- Presses the upper-limit switch of a rope hoist when the hook's disc lifts the limit lever.
- Datum: the lever's pivot and mid-plane, lever level; lengths run toward the motor.
- Seat: underside of a plate 12.9 mm below the pivot, 36 mm wide, ending at 60.5 mm. Two M4 screws at 31 and 47.5 mm, 10.5 mm to the front.
- A return spring's hook passes through plate and paddle at 56 mm, 11.7 mm to the front. The spring, 6.5 mm across, runs up to a point 88.5 mm above the pivot, at 68.5 mm.
- Switch: plunger 6 mm across, the edge of its end rounded by 2.5 mm, 40 mm above the pivot, 7 mm to the rear. Its free tip stands at 73.2 mm, its fixed nose at 77.2 mm.
- The lever rests 5° down at the drum end, with the plunger out. Level, the plunger must be fully in.
- The gearbox cover fills the space up to 56.5 mm. The electrical box fills it from 69.5 mm on, up to 20 mm above the pivot, its side leaning back by 1° and its upper edge rounded by 4.5 mm; a screw lug on the box reaches in to 63.2 mm, from 13.1 mm to the rear.
- Worst force at the switch, if the hook runs on: 130 N.
- Exposed to splashes. 30,000 a year.

The paddle has to reach from under the lever, round the gearbox cover, to a switch 54 mm higher. A cranked strip does this in three bends, formed in a progressive die.

It rises at 63 mm, just past the plate's end, between the cover and the box, and its rear edge passes the box's lug by 2 mm. It then leans out over the box, 1.6 mm clear of its edge, and turns upright again at 76.3 mm. That upper bend lies 37 mm above the pivot, 3 mm below the plunger's axis. With the lever at rest the bend stands higher, at 43.5 mm, and the slope under it clears the free plunger by 0.4 mm. Five degrees of swing moves the bend down, and toward the switch by 37 × sin 5° + 76.3 × (1 − cos 5°) = 3.5 mm. When the lever is level, the upright's face stands at 76.3 + 1.52 / 2 = 77.1 mm and itself presses the plunger home, to within 0.1 mm. With the bend at 42 mm, the plunger would meet the slope and stay 0.5 mm short of fully in.

The sheet is 1.52 mm thick and the upright 29 mm wide. If the hook runs on, the foot of the upright sees 130 × 53.7 / (29 × 1.52² / 6) = 625 MPa. Soft sheet would stay bent and the limit would shift. So it is C45, formed soft, then hardened and tempered to 44 HRC, plated and baked.

The foot has two 4.5 mm screw holes and a 3 mm hole for the spring's hook. The tip is forked by a slot 11 mm wide. It ends 58 mm above the pivot, which clears the return spring by 1.5 mm with the lever at rest; at 65 mm the front prong's edge would touch the spring. The middle bend, 15 mm above the pivot, lies at 66.5 mm and passes the spring by 1.4 mm. At 65.5 mm it would pass by only 0.6 mm, less than the hook can shift in its hole.

The part in build123d (millimetres):

```python
"""Lever paddle. Cranked blade, tempered as a spring, that presses the limit switch; origin on the pivot."""

from math import cos, radians, sin, tan
from build123d import *

CAST_DRAFT = 1.5
CASE_X = 263
TIE_R = 76.5
TIE_ANGLE = 49.5
PIVOT_X = 312
LEVER_Y = -38
LEVER_TILT = 5
LUG_R = 6
BRACKET_SHEET = 2.66
BRACKET_WIDTH = 36
PADDLE_HOLE_D = 4.5
SPRING_EYE_D = 3
BRACKET_FLOOR = -(PIVOT_X - CASE_X) * sin(radians(LEVER_TILT)) - LUG_R * cos(radians(LEVER_TILT))
BRACKET_SOLE = BRACKET_FLOOR - BRACKET_SHEET
PADDLE_SHEET, PADDLE_WIDTH, PADDLE_SCREWS = 1.52, 29, [(-31, -10.5), (-47.5, -10.5)]
PADDLE = [(-63.3, BRACKET_SOLE - PADDLE_SHEET / 2), (-66.5, 15), (-76.3, 37), (-76.3, 58)]  # the upright meets the plunger, and the tip ends short of the return spring
LEVER_SPRING_Y = -TIE_R * cos(radians(TIE_ANGLE))
LEVER_SPRING_EYE = (-56, LEVER_SPRING_Y - LEVER_Y)


def drafted(depth, angle=CAST_DRAFT):
    return depth * tan(radians(angle))


def outline(*corners, on=Plane.XY):
    """A polygon; a third number rounds that corner."""
    with BuildSketch() as sketch:
        with BuildLine():
            Polyline(*[corner[:2] for corner in corners], close=True)
        make_face()
        for x, y, radius in (corner for corner in corners if len(corner) == 3):
            fillet(sketch.vertices().sort_by_distance((x, y, 0))[0], radius)
    return on * sketch.sketch


def rounds(d, start, end, at=((0, 0),), on=Plane.XY, draft=0, mode=Mode.ADD):
    """Round bosses from start to end along the plane's normal; with draft they narrow toward the end."""
    way, length = on.z_dir * (1 if end > start else -1), abs(end - start)
    feet = [Plane(on.from_local_coords((*spot, start)), on.x_dir, way) for spot in at]
    add([Solid.make_cone(d / 2, d / 2 - drafted(length, draft), length, foot) if draft else Solid.make_cylinder(d / 2, length, foot) for foot in feet], mode=mode)


def holes(d, start, end, at=((0, 0),), on=Plane.XY, draft=0):
    rounds(d, start, end, at, on, draft, Mode.SUBTRACT)


def block(size, start, end, at=(0, 0), corner=0, on=Plane.XY, draft=0, mode=Mode.ADD):
    """A rectangular pad or pocket from start to end; with draft it narrows toward the end."""
    sections = []
    for level, less in ((start, 0), (end, drafted(abs(end - start), draft))):
        x, y, radius = size[0] / 2 - less, size[1] / 2 - less, (corner - less,) if corner else ()
        sections.append(outline(*[(at[0] + i * x, at[1] + j * y, *radius) for i, j in ((-1, -1), (1, -1), (1, 1), (-1, 1))], on=on.offset(level)))
    if draft:
        loft(sections, ruled=True, mode=mode)
    else:
        extrude(sections[0], end - start, dir=on.z_dir, mode=mode)


def bent_strip(path, thickness, radii, on):
    """The edge view of sheet along a centre line, with an inside radius at each bend."""
    points = [Vector(*point) for point in path]
    ways = [(b - a).normalized() for a, b in zip(points, points[1:])]
    sides = {1: [], -1: []}
    for point, before, after, radius in zip(points, [ways[0], *ways], [*ways, ways[-1]], [0, *radii, 0]):
        mitre = Vector(-(before + after).Y, (before + after).X) / (1 + before.dot(after))
        for side, corners in sides.items():
            spot, inside = point + mitre * side * thickness / 2, side * before.cross(after).Z > 0
            corners.append((spot.X, spot.Y, radius if inside else radius + thickness) if radius else (spot.X, spot.Y))
    return outline(*sides[-1], *sides[1][::-1], on=on)


def lever_paddle_fold():
    return [(PADDLE_SCREWS[0][0] + 8, PADDLE[0][1]), *PADDLE], PADDLE_SHEET, [2.3, 30, 4], Plane.XZ


foot, top, near = PADDLE[0][1], PADDLE[-1][1], -BRACKET_WIDTH / 2
far = near + PADDLE_WIDTH
with BuildPart() as paddle:
    extrude(bent_strip(*lever_paddle_fold()), BRACKET_WIDTH / 2, both=True)
    block((100, 20), foot - 1, top + 1, at=(PADDLE_SCREWS[0][0] - 64, far + 10), corner=3, mode=Mode.SUBTRACT)
    block((11, 24), 0, -100, at=((near + far) / 2, top), corner=5, on=Plane.YZ, mode=Mode.SUBTRACT)
    holes(PADDLE_HOLE_D, foot - 1, foot + 1, PADDLE_SCREWS)
    holes(SPRING_EYE_D, foot - 1, foot + 1, [LEVER_SPRING_EYE])

result = paddle.part
```
